The fitter wants to watch a small cam and two switches work while they are kept from dust and fingers. Please design what goes over them. Sizes count from the shaft's axis and the housing's front face.

The switches with their tags reach 28 to each side. Their carriers reach from 22 below to 14 above. The tallest item, a screw head on the shaft, stands 13 high. Four M2.5 screws sit 30 to each side, at heights 12.5 and −19.5, each inside a spacer 5 across and 17.5 tall that takes the clamping force. Drive screws outside must stay reachable, so keep within 36 to each side.

The installer leads a cable out downward through an M10 cable gland. Indoors, 5 to 60 °C. We make only 300 a year, too few to pay for a mould.

To be seen through, it is clear acrylic, and at this number it is milled from a cast block and polished. The box is 69.5 x 41.5 x 19.2, with 2 mm walls and rounded corners that a cutter can reach inside.

Screwed down on its rim, acrylic could crack. The inside is therefore 17.2 deep, less than the 17.5 spacers. The cover rests on those alone, and its rim hangs 0.3 off the housing. Four 2.9 holes on 60 x 32 take the screws.

A 10 mm hole in the middle of the lower wall, 10 from the rim, takes the cable gland. The outer edges of the front are chamfered by 0.5.

The part in FreeCAD (millimetres):

```python
"""Cover. Its origin is the middle of the rim, 3.5 below the shaft's axis and 0.3 off the housing; Y points up, Z away from the housing."""

import FreeCAD as App
import Part
from FreeCAD import Vector

EDGE = 0.5  # edge chamfer
CLEAR = {2.5: 2.9, 3: 3.4, 4: 4.5, 5: 5.2, 6: 6.6}
COVER_W = 69.5
COVER_H = 41.5
COVER_DEEP = 19.2
COVER_WALL = 2
COVER_R = 4.5
CABLE_D, CABLE_AT = 10, 10
POST_X = 60
POST_Y = 32


def rounded_box(w, h, deep, r):
    box = Part.makeBox(w, h, deep, Vector(-w / 2, -h / 2, 0))
    upright = [e for e in box.Edges if abs(e.CenterOfMass.z - deep / 2) < 0.01]
    return box.makeFillet(r, upright)


cover = rounded_box(COVER_W, COVER_H, COVER_DEEP, COVER_R)
top = [e for e in cover.Edges if e.CenterOfMass.z > COVER_DEEP - 0.01]
cover = cover.makeChamfer(EDGE, top)
cover = cover.cut(
    rounded_box(
        COVER_W - 2 * COVER_WALL,
        COVER_H - 2 * COVER_WALL,
        COVER_DEEP - COVER_WALL,
        COVER_R - COVER_WALL,
    )
)

holes = [
    Part.makeCylinder(CLEAR[2.5] / 2, 2 * COVER_DEEP, Vector(x, y, 0))
    for x in (-POST_X / 2, POST_X / 2)
    for y in (-POST_Y / 2, POST_Y / 2)
]
# takes the installer's M10 cable gland
holes.append(
    Part.makeCylinder(
        CABLE_D / 2, 2 * COVER_WALL, Vector(0, -COVER_H / 2, CABLE_AT), Vector(0, 1, 0)
    )
)
cover = cover.cut(holes)

result = cover
Part.show(result)
```
